Moving plate of an electromagnetic holding brake. Six springs push it on a friction disc; a 24 V coil pulls it back.

Take the magnet's pole face as z = 0 and the motor's axis as centre. The poles lie from R7.75 to R16.5 and from R25.5 to R33, with the coil between. The springs, 29 N each, stand at R29.3, at 15 degrees and every 60 on. Three fixed posts, 5 mm across, stand at R29.3, at 105, 225 and 345 degrees, and must stop the plate from turning. Two 1 mm wires pass at R30.5, at 180 degrees. The shaft is 14 mm across, and the bore round the brake 68 mm.

The posts are 6.65 mm long and the friction disc is 3 mm thick; leave a gap of 0.15 mm. This piece may add 0.01 mm of error. The disc rubs between R21 and R26.25, with up to 2.1 N m. 10,000 a year.

The plate carries magnetic flux and rubs on a lining, so it is low-carbon steel, DC01: soft magnetically, and cheap to punch from strip. Both faces are then ground, as punching alone won't hold 0.01 mm or leave it flat.

Its thickness follows from the stack: 6.65 - 3 - 0.15 = 3.5 mm. That is enough for the flux. Pulling against 174 N of spring needs about 0.4 mWb, and the section at R16.5 is 2π x 16.5 x 3.5 = 363 mm², so the steel sees about 1.1 T.

It is 66 mm across, to cover the outer pole, with an 18 mm bore round the shaft. Each post runs in a notch 5.15 mm wide and open to the rim. A closed hole would leave a bridge of only 1.1 mm. The notches end at R26.7, clear of the lining. A fourth notch, 5 mm wide, lets the wires by.

CAD program (build123d, mm):

```python
"""Brake armature. z = 0 is the face that rubs on the disc, and z points to the magnet; with the brake shut, the pole face is at z = 3.65."""

from build123d import *

BRAKE_D = 66
LEAD_NOTCH = 5
NOTCH_R = 28
BRAKE_HOLE_R = 29.3
POST_ANGLE = 105
ARMATURE_T = 3.5
ARMATURE_BORE = 18
POST_D = 5
POST_PLAY = 0.15


def notch(width, start, angle):
    """A round-ended notch from the radius start out through the rim."""
    with BuildSketch() as cut:
        with PolarLocations(start + 8, 1, angle):
            SlotOverall(16, width)
    return cut.sketch


ARMATURE_NOTCHES = [(POST_D + POST_PLAY, BRAKE_HOLE_R - (POST_D + POST_PLAY) / 2, POST_ANGLE + 120 * k) for k in range(3)] + [(LEAD_NOTCH, NOTCH_R, 180)]

with BuildPart() as armature:
    with BuildSketch():
        Circle(BRAKE_D / 2)
        Circle(ARMATURE_BORE / 2, mode=Mode.SUBTRACT)
        for sizes in ARMATURE_NOTCHES:
            add(notch(*sizes), mode=Mode.SUBTRACT)
    extrude(amount=ARMATURE_T)

result = armature.part
```
